At each corner of the robot a steered wheel hangs from one plate, which also joins the two frame rails. Four a year.

Datum: the steering axis, and the rails' top face as z = 0. The rails are 25 mm wide with centrelines at x = -54.5 and y = -54.5, and begin 45 mm along from the axis. M5 bolts pass down through each at 63 and 88 mm along. A thin bearing, 106 mm outside and 8 mm high, holds the wheel's turntable, with its lower face at z = 0. The turntable passes up through the plate, 96 mm across. A belt pulley turns above it from z = 11.

Three columns with M5 screws stand on the plate at (50, -32), (57, 69) and (-32, 50). Two motors, 60 mm across, hang down past the plate's edges with their axes at (96, -6) and (-6, 96). At one corner a strut's foot is screwed down with M5 at (-54, -23) and (-54, -48). In a knock a wheel pushes up with 300 N. When the robot is lifted, the wheel hangs.

The large load is upward, so I open the bearing's seat from below and leave a lip above it. The plate is 10 mm thick, which stays under the pulley. The seat is 8 mm deep, and the lip is 2 mm thick with a 102 mm hole that clears the 96 mm turntable by 3 mm all round. Over the ring's circumference 300 N is under 1 MPa.

Downward there is much less: the hanging wheel, and some pull on one side when the tyre is pushed sideways. Three M4 threads on a 113 mm circle take washers that lap the ring's edge.

The outline is laser-cut from 6061. Two legs 26 mm wide run out along the rails to 102 mm, past both bolts, and make the plate the frame's corner joint. The rest follows the bearing, stops at 62 mm, which is 4 mm short of the motors, and reaches out to the three columns.

The seat and the threads are then milled from below in one clamping. All four plates get the strut's two threads, so any plate fits any corner.

CAD program (build123d, mm):

```python
"""Module main plate."""

from functools import cache
from math import cos, radians, sin, tan
from build123d import *

NARROW = 25
CLEAR = {3: 3.4, 4: 4.5, 5: 5.5, 6: 6.6}
LEAD_IN = 0.4
PRESS = 0.02
THIN_W = 8  # width and depth of the thin-section bearings


def polar(radius, angle, centre=(0, 0)):
    return centre[0] + radius * cos(radians(angle)), centre[1] + radius * sin(radians(angle))


def circle_of(count, diameter, first=0, centre=(0, 0)):
    return [polar(diameter / 2, first + 360 * k / count, centre) for k in range(count)]


FRAME = 710
RAIL_LINE = (FRAME - NARROW) / 2
RAIL_INSIDE = FRAME / 2 - NARROW
MODULE_BOLTS = (200, 225)  # along a rail, from its middle
STEER_XY = 288
TURRET_BORE = 90  # thin-section bearing 90 x 106 x 8
TURRET_SEAT = TURRET_BORE + 2 * THIN_W - PRESS
MAIN_T = 10
MODULE_POSTS = [(50, -32), (57, 69), (-32, 50)]
RAIL_SCREWS = [(STEER_XY - along, STEER_XY - RAIL_LINE)[::way] for along in MODULE_BOLTS for way in (1, -1)]
KEEPER_SCREWS = circle_of(3, TURRET_BORE + 2 * THIN_W + 7, 105)
LUG_SCREWS = [(-54, -23), (-54, -48)]


def outline(corners):
    """A face through corners (x, y, radius)."""
    ends = []
    for before, (x, y, radius), after in zip(corners[-1:] + corners, corners, corners[1:] + corners[:1]):
        at = Vector(x, y)
        a, b = (Vector(*before[:2]) - at).normalized(), (Vector(*after[:2]) - at).normalized()
        half = radians(a.get_angle(b)) / 2
        back = radius / tan(half)
        ends.append((at + a * back, at + (a + b).normalized() * (radius / sin(half) - radius), at + b * back))
    edges = []
    for (start, middle, end), following in zip(ends, ends[1:] + ends[:1]):
        if (end - start).length > 1e-6:
            edges.append(Edge.make_three_point_arc(start, middle, end))
        if (following[0] - end).length > 1e-6:
            edges.append(Edge.make_line(end, following[0]))
    return upward(Face(Wire(edges)))


def upward(face):
    return face if face.normal_at().Z > 0 else -face


def holes(points, diameter):
    with Locations(*points):
        Circle(diameter / 2, mode=Mode.SUBTRACT)


def drilled(point, way, diameter, depth):
    add(Solid.make_cylinder(diameter / 2, depth, Plane(point, z_dir=way)), mode=Mode.SUBTRACT)


def seat(point, way, diameter, depth):
    """A bearing's seat, with a lead-in."""
    drilled(point, way, diameter, depth)
    add(Solid.make_cone(diameter / 2 + LEAD_IN, diameter / 2, LEAD_IN, Plane(point, z_dir=way)), mode=Mode.SUBTRACT)


@cache
def make_module_main_plate():
    edge, leg = STEER_XY - FRAME / 2, STEER_XY - RAIL_INSIDE + 1
    half = [(102, edge, 4), (102, leg, 4), (62, leg, 6), (62, 28, 20)]
    with BuildPart() as plate:
        with BuildSketch():
            add(outline([(edge, edge, 6), *half, (68, 79, 9), (50, 79, 9), *((y, x, r) for x, y, r in reversed(half))]))
            holes([(0, 0)], TURRET_BORE + 2 * THIN_W - 4)
            holes(RAIL_SCREWS, CLEAR[5])
            holes(MODULE_POSTS + LUG_SCREWS, 5)
            holes(KEEPER_SCREWS, 4)
        extrude(amount=MAIN_T)
        seat((0, 0, 0), Z, TURRET_SEAT, THIN_W)
    return plate.part


Z = Vector(0, 0, 1)

result = make_module_main_plate()
```
